In each foot of a walking robot a servo lies on the sole with its shaft pointing forward. This part ties the two together. The datum is midway between the servo's ear holes, level with its shaft.
- Servo: the case, 22.6 x 12.2 mm, passes through. The ears lie against the back, with holes 27.8 mm apart for 2 mm tapping screws.
- The shaft is 5.6 mm toward the robot's middle.
- Sole: 3 mm thick, its top 6.1 mm below the datum, with a slot 32.25 x 3.25 mm right through.
- The foot rolls about the shaft, and its inner end swings under the hip servo, whose flat underside is 14.8 mm above the shaft.
- Torque about the shaft: 0.16 N m when the foot is held.
- Quantity: 800 a year, for left and right feet.

What limits this part is the hip servo overhead. I make a U with an overall width of 37 mm and posts as high as the case, 12.2 mm. Its inner top corner is then √(12.9² + 6.1²) = 14.3 mm from the shaft and passes 0.5 mm under that servo.

The opening is 23 mm, so each post is 7 mm wide, with a 1.5 mm pilot hole for its screw. A held foot loads each screw with 160 / 27.8 = 5.8 N across, which 3 mm MDF takes.

Below the posts runs a bar 32 mm long and 3 mm deep, glued into the sole's slot and flush underneath. Alone it would be flimsy; the sole stiffens it. The posts reach 2.5 mm past it at each end and rest on the sole, which sets the height. The laser-cut outline is symmetrical, so it fits both feet.

The model, in build123d:

```python
"""Ankle bracket. A U: two posts for the servo's ears, on a bar that lies sunk in the sole."""

from build123d import *

SHEET = 3                                   # MDF, painted red before it is cut
PILOT = 1.5                                 # for the 2 mm tapping screws in the servos' ears
BRACKET_W, BRACKET_TAB, BRACKET_GAP = 37, 32, 23
SERVO_W = 12.2
EAR_PITCH = 27.8

with BuildPart() as part:
    with BuildSketch():
        Rectangle(BRACKET_W, SERVO_W)
        Rectangle(BRACKET_GAP, SERVO_W, mode=Mode.SUBTRACT)
        with Locations((0, -SERVO_W / 2)):
            Rectangle(BRACKET_TAB, SHEET, align=(Align.CENTER, Align.MAX))
    extrude(amount=SHEET)
    with GridLocations(EAR_PITCH, 0, 2, 1):
        Hole(PILOT / 2)

result = part.part
```
